This is the end shell of a small servo, 80,000 a year, for classrooms. Heights run outward from its seam with the next shell; x runs from the shaft axis to the flat side. The body spans x = -10 to 20 and y = ±10, and ends at height 7.

A free-turning block runs on the shell, on the shaft axis. It has a 9.2 mm bore from height 9 to 11, then a 1.2 mm ledge with a 3.75 mm hole. A washer-head screw, 2 x 6 mm, keeps it on. The arm can pull it away with 20 N.

Inside, hold the motor inward: its back is at height 4.2, x = 12.6, with a 5 mm bearing and solder tabs to 5.7. A circuit board, 12.2 mm square about the axis, with its two corners on the -x side cut off by 3.2 mm to pass the screws, needs support at 0.1. A 2.2 mm lead leaves on the -y side at x = 3.2, height 2.3. The next shell is 13.2 mm wide inside, y = ±6.6, and this one must locate in it; a tongue on it, 1.9 mm wide, reaches over the lead to height 1.4.

Four 1.4 mm screws with 2.7 mm heads enter at x = -5.8 and 17.9, y = ±5.85. No head may stand proud.

The free block needs a bearing, so a 9 mm boss grows out of the end face to height 10.8, with a 3.6 mm spigot through the ledge to 12.4. The screw seats on the spigot, so tightening it can't jam the block. I use ABS for the whole shell. The 20 N pull on the spigot, 3.6 mm outside and 1.65 inside, gives 2.5 MPa.

A solid boss would sink in moulding, so a ring-shaped groove from inside leaves a wall of about 1.2 mm.

Two small cones press on the motor's back. Motor and shells together may well be 0.15 mm out, and cones only 0.05 mm too long would then leave the motor 0.1 mm loose. So they are 1.8 mm high, which is 0.2 mm too long, and crush as the case closes: by 0.05 mm on a motor that is 0.15 mm short, and by 0.35 mm on one as much too long. There they are 0.83 mm across, and at 45 MPa, where ABS yields, the two push back with about 50 N, which the four screws bear easily. A pocket between them clears the bearing and tabs. Two ribs carry the board. The lead's notch is 2.0 mm wide, so it pinches the lead and takes a pull before the solder does.

The screw heads lie in recesses 1.3 mm deep.

CAD program (CadQuery, mm):

```python
"""Servo cap. The end shell, with the boss that the floating block runs on.
The seam lies at z = -9 and the shell reaches out toward -z: a height h above the seam is at z = -9 - h."""

import math
import cadquery as cq

PITCH = 10
HALF = PITCH / 2
CUBE = 2 * PITCH
EDGE = 0.5                      # radius on all outer edges
DRAFT = 0.55
LEAD_IN = 0.3
BODY_X, BODY_Z = (-PITCH, CUBE), (-16, 14)
CAP_SEAM = -9
SHELL, RECESS, CASE_RIB, CORNER_WEB = 1.2, 2.3, 1.2, 0.8
RIM = 1.1
END_BLOCK_Z = 25
ROOM_X, ROOM_Y = (-6.6, 18.8), 6.6
CASE_SCREWS = [(x, y) for x in (-5.8, 17.9) for y in (-5.85, 5.85)]
COLUMN, HEAD_BOSS, HEAD_RECESS, HEAD_DEPTH = 3.5, 5, 3.1, 1.3
SMALL_CLEAR = 1.6
LIP, LIP_HIGH, LIP_PLAY = 0.95, 1.0, 0.05               # locates one shell in the next
END_PLAY = 0.1
BOSS, BOSS_GROOVE, SPIGOT, SPIGOT_LONG = 9, (4.2, 6.6), 3.6, 1.6
FLOAT_PILOT = 1.6
LEAD, LEAD_X, LEAD_Z = 2.2, 3.2, -11.3                  # the lead, and where it leaves the cap
PINCH = 0.2                                             # a notch is this much narrower than its lead, and takes a pull on it
MOTOR_X, MOTOR_FACE = 12.6, 1.8
MOTOR_D = 12
MOTOR_LONG = 15
MOTOR_BOSS = (5, 1)
MOTOR_POCKET, PIP, PIP_Y, PIP_CRUSH = 0.2, (1.8, 0.6), 4.1, 0.2                 # behind the motor: a pocket, and two pips that it crushes, even when it is 0.15 short
HEAD_BOSS_TOP = -13.6


def slab(x, y, z):
    """A box between two values on each axis."""
    size = [abs(b - a) for a, b in (x, y, z)]
    return cq.Workplane("XY", origin=(min(x), min(y), min(z))).box(*size, centered=False)


def pad(at, long, wide, z0, z1):
    """A rectangular block, long x wide at height z0, narrowing on the way to z1."""
    return cq.Workplane("XY", origin=(*at, z0)).rect(long, wide).extrude(z1 - z0, taper=DRAFT)


def posts(places, d, z0, z1, angle=DRAFT):
    """Round posts or holes with draft, d across at z0."""
    return cq.Workplane("XY", origin=(0, 0, z0)).pushPoints(places).circle(d / 2).extrude(z1 - z0, taper=angle)


def pins(places, d, z0, z1):
    """Round pins or holes without draft."""
    return cq.Workplane("XY", origin=(0, 0, z0)).pushPoints(places).circle(d / 2).extrude(z1 - z0)


CAP_FLOOR = BODY_Z[0] + SHELL
MOTOR_BACK, END_FACE = MOTOR_FACE - MOTOR_LONG, END_BLOCK_Z - HALF
BOARD_REST = CAP_SEAM - 0.1


def case_recesses():
    """The recesses in three of the outer faces, between a rim and crossing ribs."""
    inner, tip = PITCH - RECESS, PITCH - CORNER_WEB
    floor = cq.Workplane("XY", origin=(0, 0, CAP_FLOOR))
    high = CAP_SEAM - CAP_FLOOR
    long_sides = (
        floor.polyline([(CUBE - RIM, inner), (CUBE - RIM, PITCH), (-tip, PITCH), (RECESS - tip, inner)])
        .close()
        .extrude(high)
        .mirror("XZ", union=True)
    )
    end = (
        floor.polyline([(-PITCH, -tip), (-inner, RECESS - tip), (-inner, tip - RECESS), (-PITCH, tip)])
        .close()
        .extrude(high)
    )
    upright_ribs = floor.pushPoints([(0, 0), (PITCH, 0)]).rect(CASE_RIB, 2 * CUBE).extrude(high)
    end_rib = floor.rect(2 * CUBE, CASE_RIB).extrude(high)
    return (
        long_sides.union(end)
        .cut(upright_ribs)
        .cut(end_rib)
        .cut(pins(CASE_SCREWS, HEAD_BOSS, CAP_FLOOR, HEAD_BOSS_TOP))
    )


def servo_room():
    """The space inside, around the screw columns and the wider bosses at their heads."""
    head_boss = HEAD_BOSS + 2 * (CAP_SEAM - HEAD_BOSS_TOP) * math.tan(math.radians(DRAFT))
    return (
        pad((sum(ROOM_X) / 2, 0), ROOM_X[1] - ROOM_X[0], 2 * ROOM_Y, CAP_SEAM, CAP_FLOOR)
        .cut(posts(CASE_SCREWS, COLUMN, CAP_SEAM, CAP_FLOOR, -DRAFT))
        .cut(posts(CASE_SCREWS, head_boss, HEAD_BOSS_TOP, CAP_FLOOR, -DRAFT))
    )


def lip(x, y, z):
    return slab(x, y, (z, z + LIP_HIGH)).faces(">Z").edges().chamfer(LEAD_IN)


def lead_notch():
    half = (LEAD - PINCH) / 2
    return slab((LEAD_X - half, LEAD_X + half), (-PITCH + RECESS, 1 - ROOM_Y), (LEAD_Z - LEAD / 2, CAP_SEAM))


def head_recesses():
    """The case screws' heads lie under the cap's face; two of the recesses open to the flat side."""
    z = (BODY_Z[0], BODY_Z[0] + HEAD_DEPTH)
    recesses = pins(CASE_SCREWS, HEAD_RECESS, *z)
    for x, y in CASE_SCREWS:
        if x > 0:
            recesses = recesses.union(slab((x, BODY_X[1]), (y - 1.1, y + 1.1), z))
    return recesses


boss_end = -END_FACE + 2 * END_PLAY
cap = (
    slab(BODY_X, (-PITCH, PITCH), (BODY_Z[0], CAP_SEAM))
    .edges("|Z or <Z")
    .fillet(EDGE)
    .cut(case_recesses())
    .cut(servo_room())
    .cut(slab((MOTOR_X - MOTOR_D / 2, MOTOR_X + MOTOR_BOSS[0] / 2), (-3, 3), (CAP_FLOOR - MOTOR_POCKET, CAP_FLOOR)))
)

for side in (-1, 1):
    # the pips hold the motor on its seat
    pip = cq.Solid.makeCone(
        PIP[0] / 2, PIP[1] / 2, MOTOR_BACK + PIP_CRUSH - CAP_FLOOR, pnt=cq.Vector(MOTOR_X, side * PIP_Y, CAP_FLOOR)
    )
    cap = cap.union(cq.Workplane(obj=pip))

    # lips beside the motor, on a footing
    y = (side * (ROOM_Y - LIP_PLAY - LIP), side * (ROOM_Y - LIP_PLAY))
    footing = pad((MOTOR_X - 3.5, side * ROOM_Y), 4, 2 * (LIP + LIP_PLAY + 0.1), CAP_FLOOR, CAP_SEAM)
    cap = cap.union(footing.intersect(slab(BODY_X, (-ROOM_Y - 0.5, ROOM_Y + 0.5), BODY_Z)))
    cap = cap.union(lip((MOTOR_X - 5.3, MOTOR_X - 1.7), y, CAP_SEAM))

# the board rests on two ribs
for at, size in (((ROOM_X[0] + 0.5, 0), (2, SHELL + 0.1)), ((0, ROOM_Y - 0.5), (SHELL + 0.1, 2))):
    cap = cap.union(pad(at, *size, CAP_FLOOR, BOARD_REST))

boss = posts([(0, 0)], BOSS + 0.04, BODY_Z[0], boss_end).faces("<Z").edges().chamfer(LEAD_IN)
cap = (
    cap.union(boss)
    .union(pins([(0, 0)], SPIGOT, boss_end, boss_end - SPIGOT_LONG))
    .cut(posts([(0, 0)], BOSS_GROOVE[1], CAP_FLOOR, boss_end + SHELL))
    .union(posts([(0, 0)], BOSS_GROOVE[0], boss_end + SHELL, CAP_FLOOR + 2))
    .cut(posts([(0, 0)], FLOAT_PILOT + 0.05, boss_end - SPIGOT_LONG, CAP_FLOOR + 1))
    .cut(posts(CASE_SCREWS, SMALL_CLEAR, CAP_SEAM, BODY_Z[0]))
    .cut(head_recesses())
    .cut(lead_notch())
)

result = cap
```
